- Carries the elbow drive of a 25 kg robot arm and joins it to the upper-arm tube.
- Datum: where the joint axis z (toward the rear cover) and the tube's axis x cross at right angles.
- Drive, slid in from −z: Ø142 reducer, then the motor's Ø142 flange, 5 mm thick, against a seat at z = −26; Ø124 pilot behind it; twelve M5 screws on a 132 mm circle, 8 mm engaged; one 3 mm dowel. Motor Ø120.
- Tube: Ø151, end face at x = 84, bore 142 mm and 37 deep; holes for six M4 screws and a 4 mm dowel, 12 mm from its end.
- Rear cover: on a plane through z = 54, rising 21° toward the tube; six M3 studs at radius 66, feet at z = 72, 49.5 and 27.
- Three 3.6 mm wires pass from tube to rear.
- Front: flat end face at z = −77, Ø151 outside; the lip of the forearm's rubber sealing ring runs on it.
- Torque about z: 459 Nm repeated, 892 Nm momentary.
- Hosed packing halls; 600 a year.

Two crossing hollow barrels with lugs inside would be slow to mill from solid. At 600 a year I cast them in A356-T6 by gravity, with a sand core for the inside, and machine the seats, bores and end faces.

The barrel is 151 mm across, like the tube. That leaves 4.3 mm round the reducer; further back the wall is 4.5 mm, and an 8 mm blend joins barrel and port. A ring 16 mm deep behind the drive's seat holds the M5 threads. Between motor and wall, 11 mm stays free for the wires.

The port ends in a spigot, 141.9 mm across and 36 long, bonded into the tube. At 892 Nm the bond sees 892,000 / (π × 71² × 36) = 1.6 MPa. The spigot's wall is 6 mm, enough thread for the M4 screws that hold it during the cure.

The cover's studs stand on lugs that join the inside wall, each spot-faced at its own height.

The model, in build123d:

```python
"""Elbow housing."""

import math
from collections import namedtuple
from functools import cache
from build123d import *

LAP_BOND = 0.1
LEAD_IN = 0.5
DRILL_POINT = 118
PITCH = {2: 0.4, 2.5: 0.45, 3: 0.5, 4: 0.7, 5: 0.8, 6: 1}
PILLAR_STUD = {2.5: 5, 3: 6}


class Sizes:
    """A set of named sizes."""

    def __init__(self, **sizes):
        self.__dict__.update(sizes)


MAIN = Sizes(
    name="Main", shaft_bore=30, seal=(45, 52, 4), front_bearing=(45, 58, 7), rotor_seat=43, rear_bearing=(40, 52, 7), flats=38, ring_seat=37,
    hub_screw=(3, 12), hub_circle=38.5, hub_web=6, tube=(25, 22), tube_seal=(25, 32, 4), tube_bearing=(25, 32, 4), plate=5, boss=57,
    brake=(90, 20), brake_plates=(3, 3, 3), brake_circle=82, release_circle=70, brake_watts=20, ring_at=26.5, ring=(54, 5), reader_at=49,
    board_at=33, board_d=116, board_hole=33, board_flat=55, pillar=3, pillar_circle=98, upper_pillar=15, encoder=(48, 10), encoder_circle=41,
    sink_from=36, sink_width=60, sink_span=50, pad=42, notch=16, leads_at=49, socket_at=50, motor_at=31, thermistor_at=38,
    motor_plug=(8, 21, 20), phase_pitch=6.5, phase_pin=3.5, phase_wire=3.4, power_plug=(8.2, 15.6, 22), power_pitch=7.2, power_pin=4.5, wire=3.6)
BOARD = 1.6
SLANT, CAP_TILT = 21, 7.5  # of a housing's rim and of its cap's top
PORT_TAPER, PORT_WEB, CORED = 2, 8, 2  # the web carries a port's lip, and thickens outward; what a sand core leaves for boring
FLANK = 15
LIP_EDGE = 0.2
CAP_FLOOR = 2.5
PILOT, SKIRT_GAP, SPOT_DEPTH = 2, 0.4, 1


def joint_size(**sizes):
    """A joint's sizes, with the heights of its stack, from the output to the motor's rear."""
    j = Sizes(**sizes)
    j.neck = j.reducer - 1
    j.z_shoulder = -j.front - j.seam
    j.z_flange = j.z_shoulder + j.seam / 2
    j.z_spline = j.z_flange + j.flange
    j.z_bearing = j.z_spline + j.spline_width
    j.z_flex = j.z_bearing + j.bearing_width
    j.z_cartridge = j.z_flex + j.flex_flange
    j.z_seat = j.z_cartridge + j.cartridge_flange
    j.z_floor = j.z_seat - j.floor_drop  # of the motor's room; at the elbow it is sunk into the cartridge's flange, as the cap leaves no room behind
    j.z_stator = j.z_floor + 2 + j.end_turns
    j.z_rear = j.z_stator + j.stack + j.end_turns + 1 + PILOT
    j.z_encoder = j.z_rear + j.kit.board_at + BOARD + j.kit.upper_pillar
    return j


ELBOW = joint_size(
    name="Elbow", kit=MAIN, r=75.5, front=77, seam=10, port=84, blend=8, rim=54,
    cap_top=82, cap_dome=2, cap_edge=5, cap_circle=132, cap_screws=6, cap_screw=3, cap_recess=8, cap_sink=3.5,
    throat=86, waist=113, lip=118, lip_root=3.1, pin=(6, 16), pin_depth=9, clamp_screw=(4, 20), clamp_at=65.3, clamp_seat=8, clamp_bore=7.5, slit=3,
    wall=4.5, screws=12, screw=5, dowel=(3, 10), bore=124, seat_ring=16, mount_screw=40, keep_screw=(3, 25), flange=9, flange_screw=25, cord=1.5,
    reducer=142, mount_circle=132, spline=110, spline_circle=100, spline_width=14, bearing_width=24, flex_flange=4, flex=82, ratio=120,
    cartridge=120, cartridge_flange=5, floor_drop=4, nose=65, plate_screw=2.5, stator=110, air_gap=74, stack=24, end_turns=5, slots=18)
UPPER_D = 151
BAND = 1.5
Lap = namedtuple("Lap", "outside d wall length row screw")  # the tube's outside and bore; the spigot's wall and length; from the tube's end to the screws
ELBOW_LAP = Lap(UPPER_D - 2 * BAND, 142, 6, 36, 12, (4, 10))
LAP_SCREWS, LAP_DOWEL = 6, 4


def sin(a):
    return math.sin(math.radians(a))


def cos(a):
    return math.cos(math.radians(a))


def tan(a):
    return math.tan(math.radians(a))


FLIP = Rot(180, 0, 0)
ON_BASE = (Align.CENTER, Align.CENTER, Align.MIN)


def around(circle, count, start=0, z=0, flip=False):
    """Places on a bolt circle; a hole or screw there points down, or up if flipped."""
    return [Rot(0, 0, start + 360 * i / count) * Pos(circle / 2, 0, z) * (FLIP if flip else Pos()) for i in range(count)]


def radial(d, count, z, start=None):
    """Places round a cylinder; a hole or screw there points at the axis."""
    start = 180 / count if start is None else start
    return [Rot(0, 0, start + 360 * i / count) * Pos(d / 2, 0, z) * Rot(0, 90, 0) for i in range(count)]


def half_section(*corners):
    """The half section of a turned piece, from corners (diameter, z); a third number chamfers the corner, or rounds it if negative."""
    with BuildSketch(Plane.XZ) as section:
        with BuildLine():
            Polyline(*[(c[0] / 2, c[1]) for c in corners], close=True)
        make_face()
        for d, z, size in (c for c in corners if len(c) == 3):
            corner = section.vertices().sort_by_distance((d / 2, z, 0))[0]
            chamfer(corner, size) if size > 0 else fillet(corner, -size)
    return section.sketch


def turned(*corners):
    with BuildPart() as body:
        revolve(half_section(*corners), Axis.Z)
    return body.part


Drilling = namedtuple("Drilling", "d depth tap tap_depth pitch sink counterbore ream", defaults=(0, 0, 0, 0, None, 0))


def tapped(d, engaged):
    """A blind thread for a screw that enters so far."""
    p = PITCH[d]
    return Drilling(round(d - p, 2), round(engaged + 3.5 * p + 0.2, 1), d, round(engaged + 1.5 * p + 0.1, 1), p)


def tapped_through(d, wall, pitch=None):
    p = pitch or PITCH[d]
    return Drilling(round(d - p, 2), round(wall + 3.5 * p + 0.2, 1), d, round(wall + 2 * p, 1), p)


def reamed(d, depth):
    return Drilling(d, depth + 1, ream=depth)


@cache
def hole_shape(h):
    """What drill, tap, countersink and counterbore take away, from z = 0 down."""
    if h.tap:
        mouth = [(h.tap, 1), (h.tap, -h.tap_depth), (h.d, -h.tap_depth)]
    elif h.sink:
        mouth = [(h.sink + 2, 1), (h.d, (h.d - h.sink) / 2)]
    elif h.counterbore:
        mouth = [(h.counterbore[0], 1), (h.counterbore[0], -h.counterbore[1]), (h.d, -h.counterbore[1])]
    else:
        mouth = [(h.d, 1)]
    return turned((0, mouth[0][1]), *mouth, (h.d, -h.depth), (0, -h.depth - h.d / 2 / tan(DRILL_POINT / 2)))


def drill(holes):
    """Cuts a table of (drilling, places) from the part that is being built."""
    for hole, spots in holes:
        with Locations(spots):
            add(hole_shape(hole), mode=Mode.SUBTRACT)


def socket_corners(j):
    """From the shoulder over the lip, before its groove is cut, to the mouth of the throat."""
    return [(j.lip, 0), (j.lip, j.seam / 2, LIP_EDGE), (j.throat, j.seam / 2, LEAD_IN)]


def socket(j):
    return turned((j.throat, -2), (j.lip, -2), *socket_corners(j)[1:])


def seam_face(j, frame=Pos()):
    return frame * Pos(0, 0, j.seam / 2)


def flank_height(j, d):
    """From the mating face to the flank of a lip, at a diameter."""
    return j.lip_root - (d - j.waist) / 2 * tan(FLANK)


def cut_lip(j, face):
    """The groove behind a lip, for the clamp's cheek; the lip lies on the +z side of its face."""
    with Locations(face):
        add(turned((j.waist, j.lip_root), (j.lip + 1, flank_height(j, j.lip + 1)), (j.lip + 1, j.seam / 2), (j.waist, j.seam / 2)), mode=Mode.SUBTRACT)


def pin_places(j, frame=Pos()):
    """Two dowels that don't stand opposite each other, so a seam goes together one way only."""
    return [frame * Rot(0, 0, angle) * Pos(j.spline_circle / 2, 0, 0) for angle in (180 / j.screws, 180 - 180 / j.screws)]


def socket_holes(j, frame=Pos()):
    return reamed(j.pin[0], j.pin_depth), pin_places(j, seam_face(j, frame))


def spigot(lap):
    outside, inside = lap.d - LAP_BOND, lap.d - 2 * lap.wall
    return turned((inside, -2), (outside, -2), (outside, lap.length, 1), (inside, lap.length, LEAD_IN))


def spigot_holes(lap, frame):
    outside = lap.d - LAP_BOND
    return [(tapped_through(lap.screw[0], lap.wall), [frame * p for p in radial(outside, LAP_SCREWS, lap.row)]), (reamed(LAP_DOWEL, lap.wall + 1), [frame * radial(outside, 1, lap.row)[0]])]


def port_frame(j):
    return Plane((j.port, 0, 0), x_dir=(0, 0, 1), z_dir=(1, 0, 0)).location


def rim_plane(j, lift=0):
    return Plane((0, 0, j.rim + lift), x_dir=(cos(SLANT), 0, sin(SLANT)), z_dir=(-sin(SLANT), 0, cos(SLANT)))


def port_throat(j):
    return ELBOW_LAP.d - 2 * ELBOW_LAP.wall if j is ELBOW else j.throat


def cap_height(j, x, y):
    """The top of a cap: a shallow dome, tilted up toward the port."""
    radius = j.r**2 / (2 * j.cap_dome)
    return j.cap_top - radius * cos(CAP_TILT) + math.sqrt(radius**2 - (x - radius * sin(CAP_TILT)) ** 2 - y**2)


def cap_posts(j):
    """For each cap screw: its angle, the height of its seat in the cap."""
    posts = []
    for i in range(j.cap_screws):
        angle = 360 * (i + 0.5) / j.cap_screws
        x, y = round(j.cap_circle / 2 * cos(angle), 3), round(j.cap_circle / 2 * sin(angle), 3)
        seat = round(2 * (cap_height(j, x, y) - j.cap_sink)) / 2
        pillar = 5 * math.ceil((seat - CAP_FLOOR - (j.rim + x * tan(SLANT) - 2.5)) / 5)
        posts.append((angle, seat, pillar, seat - CAP_FLOOR - pillar))
    return posts


def lug_width(j):
    return 9 if j.cap_screw == 3 else 6


@cache
def tee(j):
    """Barrel and side port, blended, and longer than the housing at all three ends."""
    more = 45
    with BuildPart() as body:
        with Locations((0, 0, -j.front - more)):
            Cylinder(j.r, j.front + j.rim + 2 * more + j.r * tan(SLANT), rotation=(0, 0, 180), align=ON_BASE)
        with Locations(Rot(0, 90, 0)):
            Cone(j.r - PORT_TAPER, j.r + PORT_TAPER * more / j.port, j.port + more, align=ON_BASE)
        fillet(body.edges().filter_by(GeomType.BSPLINE), j.blend)
    return body.part


@cache
def housing_room(j, stock=0):
    """The inside of a housing, open at its three ends; with stock, as the sand core leaves it. The elbow's short port stays as cored behind its spigot."""
    inside, more, sleeve_top, cored = 2 * (j.r - j.wall), 45, j.z_seat + j.seat_ring, CORED if j is ELBOW else stock
    skirt, bore, throat = j.reducer + SKIRT_GAP - 2 * stock, j.bore - 2 * stock, port_throat(j) - 2 * cored
    step, top = (inside - 2 * PORT_TAPER - port_throat(j)) / 4, j.rim + j.r * tan(SLANT) + more
    with BuildPart() as room:
        with Locations(port_frame(j)):
            add(turned((0, -j.port), (inside - 2 * PORT_TAPER - 1, -j.port), (inside - 2 * PORT_TAPER, -PORT_WEB - step, -5), (throat, cored / 2 - PORT_WEB), (throat, more), (0, more)))
        add(turned((0, -j.front - more), (2 * j.r, -j.front - more), (2 * j.r, sleeve_top - 2, -3), (j.bore + 4, sleeve_top - 0.5), (0, sleeve_top - 0.5)), mode=Mode.SUBTRACT)
        add(turned((0, -j.front - more), (skirt, -j.front - more), (skirt, j.z_seat - stock, *[-2] * (stock > 0)), (bore, j.z_seat - stock), (bore, sleeve_top - 0.5),
                   (inside, sleeve_top + 1, -2.5), (inside, top), (0, top)))
        for angle, _, _, lug in cap_posts(j):
            with Locations(Rot(0, 0, angle) * Pos(j.cap_circle / 2, 0, lug + SPOT_DEPTH)):
                add(cap_lug(j), mode=Mode.SUBTRACT)
    return room.part


@cache
def cap_lug(j):
    """A lug on the inside wall, for a cap's pillar."""
    reach = j.r - 1.5 - j.cap_circle / 2
    with BuildPart() as lug:
        with BuildSketch():
            Circle(lug_width(j) / 2)
            Rectangle(reach, lug_width(j), align=(Align.MIN, Align.CENTER))
        extrude(amount=-(PILLAR_STUD[j.cap_screw] + 5 + SPOT_DEPTH))
    return lug.part


def seat_holes(j):
    engaged = j.mount_screw - (j.z_seat - j.z_bearing - 1)
    return [(tapped(j.screw, engaged), around(j.mount_circle, j.screws, 0, j.z_seat, flip=True)),
            (reamed(j.dowel[0], 2 * j.dowel[0]), around(j.mount_circle, 1, 180 + 180 / j.screws, j.z_seat, flip=True))]


def lug_holes(j):
    return [(tapped(j.cap_screw, PILLAR_STUD[j.cap_screw]), [Rot(0, 0, angle) * Pos(j.cap_circle / 2, 0, lug) for angle, _, _, lug in cap_posts(j)])]


def port_holes(j):
    return spigot_holes(ELBOW_LAP, port_frame(j)) if j is ELBOW else [socket_holes(j, port_frame(j))]


def lug_spot(j):
    return 10 if j.cap_screw == 3 else 6.5


j = ELBOW

with BuildPart() as part:
    add(tee(j))
    split(bisect_by=Plane.XY.offset(-j.front))
    split(bisect_by=rim_plane(j), keep=Keep.BOTTOM)
    split(bisect_by=Plane.YZ.offset(j.port), keep=Keep.BOTTOM)
    add(housing_room(j), mode=Mode.SUBTRACT)
    with Locations(port_frame(j)):
        if j is ELBOW:
            Cylinder(port_throat(j) / 2, 2 * CORED, mode=Mode.SUBTRACT)
        add(spigot(ELBOW_LAP) if j is ELBOW else socket(j))
    if j is not ELBOW:
        cut_lip(j, seam_face(j, port_frame(j)) * FLIP)
    for d, z in ((j.reducer + SKIRT_GAP, -j.front), (j.bore, j.z_seat)):
        with Locations((0, 0, z)):
            Cone(d / 2 + LEAD_IN, d / 2 - LEAD_IN, 2 * LEAD_IN, align=ON_BASE, mode=Mode.SUBTRACT)
    with Locations(lug_holes(j)[0][1]):
        Cylinder(lug_spot(j) / 2, 30, align=ON_BASE, mode=Mode.SUBTRACT)
    drill(seat_holes(j) + lug_holes(j) + port_holes(j))

result = part.part
```
